Standing passengers in the minibus hold on to two upright poles at the edge of the raised decks. Each pole runs between two steel foot plates, which another engineer draws. The lower plate's top is 619 mm above the road, the upper plate's underside 2,521.9 mm. The plates are 76 mm across, and two screws hold each one to the frame.

A pole must take a pull of 600 N at half its height, in any direction, without lasting bend. Don't count on the plates to hold its ends stiffly. For a good grip the outside must measure 32 to 35 mm. It should be easy to see for people with poor sight. Dry cabin, many hands, frequent cleaning; twenty a year.

The free length is 2,521.9 - 619 = 1,902.9 mm. With ends that can turn, 600 N in the middle gives 600 x 1.903 / 4 = 285 N m.

I choose round tube of 32 x 2 mm, the slim end of the grip range. Its section modulus is 1,331 mm³, so the stress is 214 MPa. Mild steel with a yield of 235 MPa would leave too little in hand; S355 leaves a factor of 1.66. It also welds readily to the foot plates.

The pole is simply sawn square to length, with no holes or bends, so nothing weakens the middle. Yellow paint makes it stand out.

It is springy. Under the full pull it bows by about 19 mm if the feet give no hold, and by about 5 mm if they hold stiffly. A thicker wall would cut that, at more weight.

CAD program (CadQuery, mm):

```python
"""Pole. z = 0 is its lower end, on the lower foot plate, 619 mm above the road; Z is up."""

import cadquery as cq

BOND = 0.15                                       # tape or a film of adhesive under trim, lamps and linings
UPPER_RING = (50, 50, 4)
SHEET = 4
RAIL_TOP = 610
DECK_TOP = RAIL_TOP + SHEET
UPPER_Z = 2555
BOW_BOTTOM = UPPER_Z - UPPER_RING[1] / 2
LINING = 3
CEILING_Z = BOW_BOTTOM - BOND - LINING
GRAB_D = 32
GRAB_WALL = 2
GRAB_FOOT = (76, 5)

POLE_LONG = CEILING_Z - DECK_TOP - 2 * GRAB_FOOT[1]

result = (
    cq.Workplane("XY")
    .circle(GRAB_D / 2)
    .circle(GRAB_D / 2 - GRAB_WALL)
    .extrude(POLE_LONG)
)
```
